Two folding blades of a drone's propeller turn on M6 pivot screws 55 mm either side of the rotor's axis, and this part holds the upper ends of those screws while the hub below holds the lower ends. At 3,400 rpm each blade pulls outward with 8.3 kN, half of it on this part; it rests on a hub post 48 × 18 mm, which has M4 threads 17 mm either side of the axis, and on the 10 mm pivot sleeves, level with the post, round which blade roots of 29 mm diameter swing. It works in spray and downwash, with free space above, and 800 are needed a year.

The two blades pull against each other, so the plate is a tie between the pivots. I mill it from 7075-T6, 10 mm thick and 140 mm long, with round ends of 15 mm radius that just cover the blade roots.

The pivot screws' heads sink 6 mm deep into 11 mm counterbores. The section across a pivot is then about 200 mm², and 4.15 kN gives 20 MPa nominal. If friction under the heads fails, the screw bears on the remaining 4 mm: 4,150 / (6 × 4) = 173 MPa, about a third of the alloy's yield.

Two M4 screws, also sunk, fix the plate to the post, so it stays located when a pivot screw is out. The middle swells to about 49 mm and has an 8 mm centre hole. The upper edge is chamfered by 2.5 mm, and the plate is anodised.

The part in FreeCAD (millimetres):

```python
"""Clamp plate."""

from math import sin, tan

import FreeCAD as App
import Part
from FreeCAD import Vector

PIVOT = 55
HUB_END_R = 15
PLATE_T, PLATE_WAIST, PLATE_CHAMFER, PLATE_SCREW_AT = 10, 22, 2.5, 17
DOWN = Vector(0, 0, -1)


def corner_arc(before, p, after, r):
    """Start, middle and end of the arc that rounds the corner p."""
    back, on = (before - p).normalize(), (after - p).normalize()
    half = back.getAngle(on) / 2
    return (p + back * (r / tan(half)),
            p + (back + on).normalize() * (r / sin(half) - r),
            p + on * (r / tan(half)))


def lozenge(waist):
    """The clamp's outline: round ends about the pivots, and a swell in the middle."""
    end = HUB_END_R
    corners = [Vector(-PIVOT - end, end, 0), Vector(-PIVOT + 24, end, 0), Vector(0, waist + 3.5, 0),
               Vector(PIVOT - 24, end, 0), Vector(PIVOT + end, end, 0)]
    upper = [corner_arc(*corners[k:k + 3], r) for k, r in enumerate((28, 20, 28))]
    lower = [tuple(Vector(p.x, -p.y, 0) for p in reversed(arc)) for arc in reversed(upper)]
    left = (Vector(-PIVOT, -end, 0), Vector(-PIVOT - end, 0, 0), Vector(-PIVOT, end, 0))
    right = (Vector(PIVOT, end, 0), Vector(PIVOT + end, 0, 0), Vector(PIVOT, -end, 0))
    arcs = [left, *upper, right, *lower]
    edges = []
    for k, arc in enumerate(arcs):
        edges.append(Part.Arc(*arc).toShape())
        edges.append(Part.LineSegment(arc[-1], arcs[(k + 1) % len(arcs)][0]).toShape())
    return Part.Wire(edges)


def drilled(x, d, depth):
    """What a hole from the top of the plate takes away."""
    return Part.makeCylinder(d / 2, depth, Vector(x, 0, PLATE_T), DOWN)


PIVOT_SINK = 6
PLATE_SINK = 4.5
THROUGH = PLATE_T + 0.3
PLATE_HOLES = [(0, 8, THROUGH)]
for side in (-1, 1):
    PLATE_HOLES += [
        (side * PIVOT, 6.1, THROUGH), (side * PIVOT, 11, PIVOT_SINK),
        (side * PLATE_SCREW_AT, 4.5, THROUGH), (side * PLATE_SCREW_AT, 8, PLATE_SINK)]


def make_clamp_plate():
    plate = Part.Face(lozenge(PLATE_WAIST)).extrude(Vector(0, 0, PLATE_T))
    top_edges = [e for e in plate.Edges if e.CenterOfMass.z > PLATE_T - 0.001]
    plate = plate.makeChamfer(PLATE_CHAMFER, top_edges)
    for hole in PLATE_HOLES:
        plate = plate.cut(drilled(*hole))
    return plate


result = make_clamp_plate()
Part.show(result)
```
